Under a battery contact unit, this part insulates current bars from six cell lids, leads vent gas away and holds two power nuts. Datum: stack centre, ledge z 0; mm.
- Lids z 0.8 ±0.5; poles 18 across at y ±60, pitch 32.5, moving 0.75 along x.
- Bars: inner ends rest at z 6.2, y 11.5–20; loops at z 3, moving 0.6, beyond y 46.
- Upper frame: inside 196.7 × 150.7 at z 1.4, 192.5 × 146.5 at z 7.4; hollow ridge 21.7 wide there, 60° sides, ceiling z 9.9. Pegs 2.5 at every cell, y ±15.5; five with 2.4 ends, shoulders z 5, at (±32.5, −66), (0, 66), (±65, 66).
- Nuts 18 × 10 × 5 at (±81.25, 85.5), tops z 7.2, sliding 1 along x; bolts 8 N m. Frame openings: 36.6 wide, z 0–4.2, x ±80.
- Gas leaves at +x, below z 5; seals 3 high at y ±34.5; a mica sheet 190 × 16 × 0.5 is glued under the duct's roof, over the cells' vents.
- UL 94 V-0; 100,000 a year.

One terraced sheet does all three jobs, moulded in PBT-GF30 V0 without slides because every level opens up or down.

The middle rises to z = 9.6 inside the frame's ridge and forms the gas duct. Its roof needs the mica lining, since hot vent gas would melt bare PBT. Shelves at 6.2 carry the bars' inner ends, steps at 4.2 take the seals, and troughs at 2.4 leave 0.6 mm under the loops. The wall is 1.2 mm, thinned to 1.0 mm in the troughs so that it clears the lids by 0.6 mm. Pole windows of 21 mm leave 1.5 mm all round, twice the poles' movement.

Each nut has a pocket 20.3 × 10.3 mm: long enough to slide, narrow enough to stop it turning. The seat stands on the ledge, and a walled neck leads its torque into the sheet. A 7 mm well gives the tip of a centred bolt another 0.8 mm of depth. It clears an M6 bolt by only 0.5 mm a side, so a tip that reaches into it stops the nut short of its 1 mm slide: the well must become a slot, 9 mm along x and 7 mm wide. The five outer pegs enter 2.0 mm holes in hollow bosses, where the welding horn can bear.

The part in CadQuery (millimetres):

```python
"""Base."""

from math import radians, tan
import cadquery as cq

CELLS, PITCH = 6, 32.5  # 26.5 thick, each in a cooling frame
POLE_Y, POLE_D, POLE_H = 60, 18, 7  # the cells are ordered with flat poles
FLOAT = 0.6  # room for a pad to follow a pole 0.5 high or low
TRAVEL = 1  # room for every bar along the stack: swelling of 0.3 a cell moves the end poles 0.75
CELL_X = [(i - (CELLS - 1) / 2) * PITCH for i in range(CELLS)]
RIB_X = [x + PITCH / 2 for x in CELL_X[:-1]]
NEAR, FAR = -1, 1
LINK_X = {NEAR: RIB_X[::2], FAR: RIB_X[1::2]}  # midway between the two poles that a bar joins
TERMINAL_X = [CELL_X[0], CELL_X[-1]]  # minus and plus, in the far row
LENGTH, WIDTH, HEIGHT, CORNER_R = 196, 150, 17, 1
WALL = 1.6
DRAFT = 1
PLAY = 0.3
LEAN = tan(radians(DRAFT))
FLARE = 2
SKIRT_Z = 4
FLOOR_Z = 9
UNDER_Z, WAIST = FLOOR_Z - WALL, -WALL - (HEIGHT - FLOOR_Z) * LEAN
RIDGE_H = 2.5
RIDGE_ANGLE = 60
RIDGE_Z = FLOOR_Z + RIDGE_H
BARRIER_Z = 5
BAY_L = 198  # round a stack of 195, with its tolerance and swelling
PEG_HOLE = 2.7
PEG_Y = 15.5
T = 1.2
BEND_R = 1.2
PAD_W = 28
PAD_Z = FLOOR_Z - T
WAVE_H = 2 * BEND_R + 2 * T
BOLT_Y = 85.5
NUT_L, NUT_W, NUT_H = 18, 10, 5
NUT_Z = PAD_Z - FLOAT - NUT_H
BASE_T, LID_Z = 1.2, PAD_Z - POLE_H
BASE_Z = LID_Z + FLOAT
SEAL_H = 3
ROOF_Z, SHELF_Z, STEP_Z, TROUGH_Z = RIDGE_Z - WALL - PLAY, UNDER_Z - T, SEAL_H + BASE_T, PAD_Z - WAVE_H - FLOAT  # upper faces
ROOF_Y, SHELF_Y, STEP_Y = 8.8, 30.5, 43  # where each level falls to the next
BOSS_Y, BOSS_D, BOSS_HOLE, BOSS_TAPER = 66, 10, 2, 15
WINDOW_D, SEAT_WALL, WELL_D = POLE_D + 3 * TRAVEL, 2.5, 7
NECK_X, NECK_Y, NECK_W, NECK_L, NECK_BEVEL = 80, 69, 36, 17, 7  # between the trough and a terminal's seat

PEG_AT = [(x, row * PEG_Y) for row in (NEAR, FAR) for x in CELL_X]
POLE_AT = [(x, row * POLE_Y) for row in (NEAR, FAR) for x in CELL_X]
BOSS_AT = [(x, row * BOSS_Y) for row in LINK_X for x in LINK_X[-row]]
BOLT_AT = [(x, BOLT_Y) for x in TERMINAL_X]


def level(z):
    return cq.Workplane("XY", origin=(0, 0, z))


def rounded(length, width, radius, points=((0, 0),)):
    """Rounded rectangles, centred on the points."""
    return cq.Sketch().push(list(points)).rect(length, width).reset().vertices().fillet(radius).reset()


def outline(z, out):
    """The upper frame's plan at height z, standing out from its top edge."""
    plan = rounded(LENGTH + 2 * out, WIDTH + 2 * out, max(CORNER_R + out, CORNER_R / 2))
    return plan.moved(cq.Location(cq.Vector(0, 0, z)))


def room(play=0):
    """The inside of the upper frame, less the play."""
    levels = [(0, FLARE - WALL), (SKIRT_Z, FLARE - WALL - SKIRT_Z * LEAN), (PAD_Z - FLOAT, WAIST), (FLOOR_Z, WAIST), (HEIGHT, -WALL)]
    return cq.Workplane("XY").placeSketch(*[outline(z, out - play) for z, out in levels]).loft(ruled=True)


def terraces():
    """The base's terraces: the gas duct's roof, a shelf under the bars' inner ends, a step for the seal and a trough under the loops."""
    shift = BASE_T / 2 * tan(radians(RIDGE_ANGLE / 2))  # from the middle line's corners to those of the faces
    upper, lower = [], []
    for y, high, low in ((ROOF_Y, ROOF_Z, SHELF_Z), (SHELF_Y, SHELF_Z, STEP_Z), (STEP_Y, STEP_Z, TROUGH_Z)):
        for u, z in ((y, high), (y + (high - low) / tan(radians(RIDGE_ANGLE)), low)):
            upper.append((u + shift, z))
            lower.append((u - shift, z - BASE_T))
    outer = upper[::2] + lower[1::2]
    inner = upper[1::2] + lower[::2]
    upper.append((WIDTH, TROUGH_Z))
    lower.append((WIDTH, TROUGH_Z - BASE_T))
    points = [(-y, z) for y, z in reversed(upper)] + upper + lower[::-1] + [(-y, z) for y, z in lower]
    body = cq.Workplane("YZ").polyline(points).close().extrude(LENGTH, both=True)

    def at(corners):
        return lambda e: any(
            abs(abs(e.Center().y) - y) < 0.01 and abs(e.Center().z - z) < 0.01 for y, z in corners
        )

    body = body.edges("|X").filter(at(outer)).fillet(BASE_T / 4 + BASE_T)
    body = body.edges("|X").filter(at(inner)).fillet(BASE_T / 4)
    # thinner where it lies over the lids
    return body.cut(cq.Workplane("XY").box(3 * LENGTH, 3 * WIDTH, 2 * BASE_Z))


base = terraces()
# Lips that stiffen the troughs' ends
lips = (
    level(TROUGH_Z)
    .rarray(LENGTH, WIDTH / 2 + 2 * (STEP_Y + BASE_T / 2), 2, 2)
    .rect(2 * BASE_T, WIDTH / 2)
    .extrude(STEP_Z - TROUGH_Z - PLAY, taper=DRAFT)
)
base = base.union(lips).intersect(room(PLAY))

# Necks: a wall on each side of the terminal's loop leads the seat's torque into the boss and the lip
necks = (
    cq.Sketch()
    .push([(-NECK_X, NECK_Y + NECK_L / 2), (NECK_X, NECK_Y + NECK_L / 2)])
    .rect(NECK_W, NECK_L)
    .reset()
    .vertices(">Y")
    .chamfer(NECK_BEVEL)
    .reset()
)
base = base.union(level(0).placeSketch(necks).extrude(STEP_Z - PLAY, taper=DRAFT))
base = base.cut(cq.Workplane("XY").box(BAY_L, WIDTH - 2 * PLAY, 2 * BASE_Z))  # clear of the lids
wave_y = BOLT_Y - NUT_W / 2 - SEAT_WALL - NECK_L / 2
waves = rounded(PAD_W + 2 * TRAVEL, NECK_L, BASE_T / 2, [(x, wave_y) for x in TERMINAL_X])
base = base.cut(level(TROUGH_Z).placeSketch(waves).extrude(STEP_Z, taper=-DRAFT))

# Hollow bosses for the outer pegs; the welding horn bears inside them
boss_h = BARRIER_Z - TROUGH_Z
base = base.union(level(TROUGH_Z).pushPoints(BOSS_AT).circle(BOSS_D / 2).extrude(boss_h, taper=BOSS_TAPER))
base = base.cut(
    level(TROUGH_Z - BASE_T)
    .pushPoints(BOSS_AT)
    .circle((BOSS_D - 1.5 * BASE_T) / 2)
    .extrude(boss_h, taper=BOSS_TAPER)
)
base = base.cut(level(0).pushPoints(BOSS_AT).circle(BOSS_HOLE / 2).extrude(HEIGHT, both=True))

# Holes for the pegs through the bars' inner ends, and a window for each pole
base = base.cut(level(0).pushPoints(PEG_AT).circle(PEG_HOLE / 2).extrude(HEIGHT, both=True))
base = base.cut(level(0).pushPoints(POLE_AT).circle(WINDOW_D / 2).extrude(HEIGHT, both=True))

# Terminal seats: they stand on the ledge
seats = rounded(NUT_L + 2 * (TRAVEL + SEAT_WALL), NUT_W + 2 * SEAT_WALL, SEAT_WALL, BOLT_AT)
base = base.union(level(0).placeSketch(seats).extrude(NUT_Z + NUT_H - PLAY, taper=DRAFT))

# The pocket takes the bolt's torque from the nut, and lets the nut follow the stack; a well clears the tip of a centred bolt
pockets = rounded(NUT_L + 2 * TRAVEL + PLAY, NUT_W + PLAY, PLAY, BOLT_AT)
base = base.cut(level(NUT_Z).placeSketch(pockets).extrude(NUT_H, taper=-DRAFT / 2))
base = base.cut(level(BASE_Z).pushPoints(BOLT_AT).circle(WELL_D / 2).extrude(NUT_Z))

result = base
```
